The bar carries two swinging knife tips on the rotor of a slope mower and drives them round at 2,250 rpm.

All sizes are from the rotor's axis. In the middle, the bar centres on a 50 mm spigot and is held by two M12 bolts 90 mm apart, on the bar's length. The tips hang under its ends on bolts at 270 mm radius. They are 5 mm thick, with 0.5 mm of play below the bar. Each bolt has a 16 mm shank whose first 7 mm are plain, and it must not shift when a tip hits a stone. A tip pulls outward with 7.2 kN, and its bolt and nut add 2 kN.

Tips fold back under the bar after a strike. Sand and wet grass scour it constantly. It must be balanced. One per mower, 150 a year.

Everything here lies in one plane, so the bar is a flat laser-cut blank with no bends. I use 8 mm wear steel of 450 HB, because sand would thin a softer bar where the grass streams past.

It is symmetrical about the axis and 600 mm long. Width tapers from 92 mm in the middle to 60 mm at the tip bolts, which puts steel where the pull adds up and saves it where it would pull hardest.

The smallest section is at the axis, where the 50.3 mm hole leaves 41.7 × 8 = 334 mm². Tip, bolt and half the bar pull with about 19.3 kN, so the pull alone makes 58 MPa there.

The stress is highest beside the tip bolts' holes, because the tips pull up to 7 mm below the middle of the bar's thickness and bend it with up to 7.2 kN × 7 mm = 50 N·m. The 43.8 mm of steel beside a hole has a section modulus of 43.8 × 8² / 6 = 467 mm³, which makes 108 MPa. Tip, bolt and the bar's end pull with 10.5 kN on 350 mm² and add 30 MPa. The sum of 138 MPa is about an eighth of this steel's yield strength of some 1,100 MPa.

The tip bolts' holes are 16.2 mm. Their plain shanks bear in the bar, so a strike does not load the threads or shift the bolt.

CAD program (build123d, mm):

```python
"""Knife bar."""

import math
from build123d import *

CLEAR = {3: 3.4, 4: 4.5, 5: 5.5, 6: 6.6, 8: 9, 10: 11, 12: 13}
BAR_T = 8
BAR_W = 80
TIP_PIVOT = 270
TIP_SHANK = 16
CARRIER_SPIGOT = 50
KNIFE_PCD = 90


def sin(degrees):
    return math.sin(math.radians(degrees))


def cos(degrees):
    return math.cos(math.radians(degrees))


def ring_of(diameter, count, start=0):
    return [(diameter / 2 * cos(start + 360 * k / count), diameter / 2 * sin(start + 360 * k / count)) for k in range(count)]


def loop(wheels, offset=0):
    """The taut line round wheels (x, y, r), listed anticlockwise; one with a negative r presses on its back."""
    wheels = [(Vector(x, y), r + offset) for x, y, r in wheels]
    pairs = list(zip(wheels, wheels[1:] + wheels[:1]))
    leaves = [math.degrees(math.atan2((b - a).Y, (b - a).X) - math.acos((r - q) / (b - a).length)) for (a, r), (b, q) in pairs]
    edges = []
    for ((a, r), (b, q)), meets, leave in zip(pairs, leaves[-1:] + leaves, leaves):
        wrap = (leave - meets) % 360 - 360 * (r < 0)
        arc = [a + Vector(cos(t), sin(t)) * r for t in (meets, meets + wrap / 2, leave)]
        edges += [Edge.make_three_point_arc(*arc), Edge.make_line(arc[2], b + Vector(cos(leave), sin(leave)) * q)]
    return Wire(edges)


def knife_middle():
    Circle(CARRIER_SPIGOT / 2 + 0.15, mode=Mode.SUBTRACT)
    with Locations(*ring_of(KNIFE_PCD, 2)):
        Circle(CLEAR[12] / 2, mode=Mode.SUBTRACT)


with BuildPart() as bar:
    with BuildSketch():
        add(Face(loop([(-TIP_PIVOT, 0, 30), (0, 0, BAR_W / 2 + 6), (TIP_PIVOT, 0, 30), (0, 0, BAR_W / 2 + 6)])))
        knife_middle()
        with Locations(*ring_of(2 * TIP_PIVOT, 2)):
            Circle(TIP_SHANK / 2 + 0.1, mode=Mode.SUBTRACT)  # pilots the blade bolt's plain shank
    extrude(amount=BAR_T)

result = bar.part
```
